Inside the head of a welding robot's wrist, six M5 × 20 cap screws on a 26 mm circle tie the cast aluminium head to a reducer. Each is tightened to 9 kN, and friction must carry 56 N m at the joint's peak. The heads are 8.5 mm across and would sink into the casting; design the piece that protects it.

It lies at the bottom of a round bore 35 mm in diameter, centred on the joint, and has to go in through that bore. The casting there is 10 mm thick with 5.5 mm holes. Gears turn 11 mm above the seat, and the screw heads take 5 mm of that. The room is greased. One per robot, 400 robots a year.

Under its own head each screw would press with 9000 / 33 mm² = 270 MPa, more than the casting bears for long. A single ring under all six brings that down: 34.6 mm outside, 14 inside and six 5.5 mm holes leave about 640 mm², and 54 kN over it is 84 MPa on average. Round the screws it is more, for 1.5 mm of steel widens the print of a head by only about 1.5 mm, and outward by next to nothing, as the ring ends there. That gives each screw some 70 mm² of casting and a pressure of about 130 MPa, still less than half of what the bare head would give.

The outside diameter is set from both sides. The heads reach out to 34.5 mm, and the bore is 35. So the ring just carries the whole of each head and still drops in.

Thickness costs thread. At 1.5 mm, 20 − 10 − 1.5 = 8.5 mm of screw remains in the reducer. A ring so thin must be hard, or the heads could dent it, so it is cut by laser from hardened spring steel strip and only deburred. Grease protects it. The screws then hold 54 kN × 0.15 × 13 mm = 105 N m, nearly twice the peak.

CAD program (build123d, mm):

```python
"""Bend clamp ring."""

import math
from functools import cache
from types import SimpleNamespace as Size
from build123d import *

DOWEL = (4, 12)
CLEARANCE = {3: 3.4, 4: 4.5, 5: 5.5, 6: 6.6, 8: 9, 10: 11, 16: 18}
BEND_GEAR = Size(name="strain wave reducer, flat, size 17, 80 to 1, high torque, 29 N m, sealed, with crossed roller bearing", ratio=80, od=80, flange=6, body=62, back=1, front=20, face=24, out=44, pcd=71, n=8,
                 screw=3, out_pcd=26, out_n=6, out_screw=5, dowel=DOWEL, dowels=(90, 270), core=12, grams=620)
CLAMP_RING = (14, 34.6, 1.5)


def polar(r, degrees):
    return r * math.cos(math.radians(degrees)), r * math.sin(math.radians(degrees))


def spots(plane, points):
    return [Plane(plane.from_local_coords(tuple(p)), x_dir=plane.x_dir, z_dir=plane.z_dir) for p in points]


def ring(plane, pcd, n, start=0):
    return spots(plane, [polar(pcd / 2, start + 360 * k / n) for k in range(n)])


def disc(at, r):
    return Face(Wire.make_circle(r, Plane((*at, 0))))


def output_bolts(plane, gear):
    return ring(plane, gear.out_pcd, gear.out_n)


def plate(face, thickness, holes=(), windows=()):
    """A flat blank on z = 0; holes are (x, y, d)."""
    with BuildPart() as blank:
        with BuildSketch():
            add(face)
            for x, y, d in holes:
                with Locations((x, y)):
                    Circle(d / 2, mode=Mode.SUBTRACT)
            for window in windows:
                add(window, mode=Mode.SUBTRACT)
        extrude(amount=thickness)
    return blank.part


def holes_at(planes, d):
    return [(p.origin.X, p.origin.Y, d) for p in planes]


@cache
def make_bend_clamp_ring():
    """Spreads the load of the bend output's six screws, 9 kN each, over the casting: they hold 105 N m by friction."""
    bore, od, t = CLAMP_RING
    return plate(disc((0, 0), od / 2), t, [(0, 0, bore), *holes_at(output_bolts(Plane.XY, BEND_GEAR), CLEARANCE[BEND_GEAR.out_screw])])


result = make_bend_clamp_ring()
```
